The helmet of a toy robot has an ivory crest with a shallow pocket at the front. A grey piece has to fill it and look like a ribbed vent.

- Pocket at its mouth: about 11.1 mm wide at the lower edge, 7.4 at the top and 13.2 high, with rounded corners.
- Pocket floor: 1.3 mm under the crest's skin and parallel to it. The skin leans back by about 8.5 mm from the lower edge to the top and is almost flat across.
- The floor is closed; nothing can be reached from behind.
- A child's fingernail must not find an edge to lift.
- The colour must not wear off. Indoor use.
- 200,000 a year.

A second colour that cannot wear off means a separate moulding in grey ABS, cemented to the closed floor. The piece follows the crest's curve and is 1.4 mm thick. It rests 0.05 mm above the floor for the cement and stands 0.15 mm proud of the skin, too little for a nail to catch.

At the pocket's mouth it leaves 0.2 to 0.4 mm on each side. The lower edge is cut back further and leaves about 0.5 mm, room for the stub of the gate, which then needs no careful trimming. A child's thin nail can enter this gap, and those at the sides where they are widest, but under the piece it finds only the 0.05 mm of cement, which must therefore run right along the lower edge and up both sides.

Three grooves across the face, 1 mm wide and 0.45 deep, give the vent look and leave 0.95 mm of wall. They are open toward the front, in the direction of draw, so the mould only opens and shuts.

The part in CadQuery (millimetres):

```python
"""Crest insert, drawn in its place on the robot. x: to the robot's left, y: to its back, z: up from the ground; x = y = 0 is the robot's upright middle axis.
The pocket's lower edge lies at about z = 171.2."""

import math
import cadquery as cq

GAP = 0.1  # round a trim piece
GATE_GAP = 0.25  # at the lower edge: room for the gate's stub
DRAFT = 1
SHELL_DRAFT = 1.5
FAR = 45  # beyond every shell
CREST = [  # z, half width, front, rear
    (165, 9.8, 23, 23), (171, 9.8, 25.3, 24.6), (178, 9.7, 21.8, 21), (183, 9.5, 18, 15), (186.4, 9.3, 14.4, 8.5), (188, 8.6, 11, 3)]
FULLNESS = 4.5
INSERT = [(5.3, 171.5, 1.2), (3.6, 184.3, 0.8)]  # half width, z, corner radius
INSERT_T, INSERT_RIBS = 1.3, (175.6, 179.2, 182.4)


def step(a, b):
    return math.hypot(b[0] - a[0], max(abs(v - u) for u, v in zip(a[1:], b[1:])))


def measured(points):
    """The points, each led by the length run so far."""
    rows = [(0, *points[0])]
    for a, b in zip(points, points[1:]):
        rows.append((rows[-1][0] + step(a, b), *b))
    return rows


def between(rows, at):
    """The row at a value of the first column."""
    k = next((k for k in range(1, len(rows) - 1) if rows[k][0] >= at), len(rows) - 1)
    a, b = rows[k - 1], rows[k]
    t = (at - a[0]) / (b[0] - a[0])
    return [u + (v - u) * t for u, v in zip(a, b)]


def profile(rows):
    """The rows of a shape at fine steps, on curves that never overshoot them."""
    steps = [step(a, b) for a, b in zip(rows, rows[1:])]
    rates = [[(v - u) / h for u, v in zip(a, b)] for a, b, h in zip(rows, rows[1:], steps)]
    slopes = [rates[0], *([2 * p * q / (p + q) if p * q > 0 else 0 for p, q in zip(a, b)] for a, b in zip(rates, rates[1:])), rates[-1]]
    fine = []
    for k, h in enumerate(steps):
        for t in (i / 40 for i in range(40)):
            fine.append([(1 + 2 * t) * (1 - t) ** 2 * a + t * (1 - t) ** 2 * h * p + t * t * (3 - 2 * t) * b + t * t * (t - 1) * h * q
                         for a, b, p, q in zip(rows[k], rows[k + 1], slopes[k], slopes[k + 1])])
    return [*fine, list(rows[-1])]


FINE = profile(CREST)


def row(z, inset):
    """Half width and depth at the height z, of the surface that lies inset under the skin."""
    heights = {min(max(z + inset * math.sin(k * math.pi / 40), FINE[0][0]), FINE[-1][0]) for k in range(-20, 21)}
    near = [(between(FINE, h), math.copysign(math.sqrt(max(inset ** 2 - (h - z) ** 2, 0)), inset)) for h in heights]
    least = min if inset > 0 else max
    return least(r[1] - d for r, d in near), least(r[2] - d for r, d in near)


def section(z, half, deep, past, tilt, count=14):
    """Half a rounded section, drafted from the parting and running on past it."""
    lean, power = math.tan(math.radians(SHELL_DRAFT)), 2 / FULLNESS
    turns = [(math.cos(k * math.pi / 200), math.sin(k * math.pi / 200) if k % 200 else 0) for k in range(201)]
    arc = [((half - lean * deep * s ** power) * math.copysign(abs(c) ** power, c), deep * s ** power) for c, s in turns]
    run = measured([(half + lean * past, -past), *arc, (-half - lean * past, -past)])
    length = run[-1][0]
    points = []
    for k in range(count + 1):
        _, u, v = between(run, length * k / count)
        points.append(cq.Vector(u, -v, z - tilt * v))
    ways = [cq.Vector(-lean, -way, -way * tilt).normalized() * (length / count) for way in (1, -1)]
    curve = cq.Edge.makeSpline(points, tangents=ways, parameters=list(range(count + 1)), scale=False)
    return cq.Wire.assembleEdges([curve, cq.Edge.makeLine(points[-1], points[0])])


def skin(inset):
    """The solid front half of the crest, smaller all round by inset. Its end faces are drafted."""
    end = inset * (1 if inset > 0 else 0.9)
    low, high = CREST[0][0] + end, CREST[-1][0] - end
    heights = [low + (high - low) * (1 - math.cos(k * math.pi / 120)) / 2 for k in range(121)]
    run = measured([(z, *row(z, inset)) for z in heights])
    length = run[-1][0]
    count, wires = min(max(round(length / 4), 9), 24), []
    for k in range(count + 1):
        z = between(run, length * k / count)[1]
        tilt = math.tan(math.radians(DRAFT)) * (2 * k / count - 1) ** 5
        wires.append(section(z, *row(z, inset), 1.5 + 0.3 * inset, tilt))
    return cq.Workplane(obj=cq.Solid.makeLoft(wires))


(low_x, low_z, low_r), (high_x, high_z, high_r) = INSERT
front = cq.Workplane("XZ", origin=(0, -10, 0))

blank = (
    front.polyline([(-low_x, low_z), (low_x, low_z), (high_x, high_z), (-high_x, high_z)])
    .close()
    .offset2D(-GAP)
    .extrude(FAR - 10)
)
blank = blank.edges("|Y").edges("<Z").fillet(low_r - GAP)
blank = blank.edges("|Y").edges(">Z").fillet(high_r - GAP)

grooves = (
    front.pushPoints([(0, z) for z in INSERT_RIBS])
    .rect(14, 1)
    .extrude(FAR - 10)
    .cut(skin(0.3))
)
above_gate = cq.Workplane("XY", origin=(0, -25, low_z + GATE_GAP)).rect(40, 60).extrude(30)

result = (
    blank.intersect(skin(-0.15))
    .cut(skin(INSERT_T - 0.05))
    .cut(grooves)
    .intersect(above_gate)
)
```
